One bolt design has to serve two pivots of a clamp, each carrying 34 kN. At the top pivot it joins two outer links, 10 mm thick and 26 mm apart, to a middle link 11.5 mm thick and to a piston rod's fork, which straddles that link and pushes with 1,870 N; the outer eyes hold bushes of 19 mm outside diameter, and all must stay free to turn. At the lower pivot it passes through a fixed plate 11.5 mm thick between two sleeves 17.4 mm long, which it must clamp. Both places use an M10 lock nut 11.4 mm high on a washer 4 mm thick. The yearly need is 3,000.

Bending sets the diameter. Each outer link pulls with 17 kN at 15.1 mm from the middle load's half, which makes 257 Nm. A 15 mm shoulder sees about 785 MPa; 12 mm would see 1,515. The bolt is 42CrMo4, turned, quenched and tempered to a yield near 1,150 MPa, then ground to 14.95.

The shoulder's length lets one bolt do both jobs. At 46 mm it equals 26 + 2 x 10, so the top nut seats on the shoulder and leaves the links free. The lower stack is 46.3 mm, so there the nut clamps.

A collar 23 mm across covers the 19 mm bushes, below a 14 mm hexagon. The M10 end is 18 mm long for 15.4 of washer and nut. Its 3 mm thread relief lies under the washer, and an undercut below the collar gives the grinding wheel its run-out.

The part in OpenSCAD (millimetres):

```openscad
// Pivot bolt.

$fn = 96;

PLAY = 0.05;  // running fits
EDGE = 0.5;
THREAD_LEAD = 1.2;
BOSS_T = 10;
LINK_GAP = 26;  // between the side links
PIVOT_D = 15;
BOLT_AF = 14;
BOLT_HEAD = 6;
COLLAR_D = 23;
COLLAR_T = 1.5;
SHOULDER_L = LINK_GAP + 2 * BOSS_T;  // the top nut seats on the shoulder, so that the joint stays free
BOLT_THREAD = 10;
BOLT_STUB = 18;
BOLT_RELIEF_D = 7.8;
BOLT_RELIEF_L = 3;
UNDERCUT_D = PIVOT_D - 0.5;
UNDERCUT_L = 1.5;
eps = 0.01;

// Revolves a list of [diameter, z] about z.
module turned(profile) {
    rotate_extrude()
        polygon([for (p = profile) [p[0] / 2, p[1]]]);
}

module hexagon(across_flats, height) {
    corners = across_flats / cos(30);
    bevel = (corners - across_flats) / 2 * tan(30);
    intersection() {
        cylinder(d = corners, h = height, $fn = 6);
        turned([
            [0, -eps],
            [corners + 1, -eps],
            [corners + 1, height - bevel - 0.6],
            [across_flats - 1, height],
            [0, height]
        ]);
    }
}

shank = PIVOT_D - PLAY;
tip = -SHOULDER_L - BOLT_STUB;

union() {
    // head, sunk slightly into the collar
    translate([0, 0, COLLAR_T - eps])
        hexagon(BOLT_AF, BOLT_HEAD + eps);

    // collar, undercut, shank, thread relief and thread
    turned([
        [0, COLLAR_T],
        [0, tip],
        [BOLT_THREAD - 2 * THREAD_LEAD, tip],
        [BOLT_THREAD, tip + THREAD_LEAD],
        [BOLT_THREAD, -SHOULDER_L - BOLT_RELIEF_L],
        [BOLT_RELIEF_D, -SHOULDER_L - BOLT_RELIEF_L],
        [BOLT_RELIEF_D, -SHOULDER_L],
        [shank - 2 * EDGE, -SHOULDER_L],
        [shank, -SHOULDER_L + EDGE],
        [shank, -UNDERCUT_L],
        [UNDERCUT_D, -UNDERCUT_L],
        [UNDERCUT_D, 0],
        [COLLAR_D, 0],
        [COLLAR_D, COLLAR_T]
    ]);
}
```
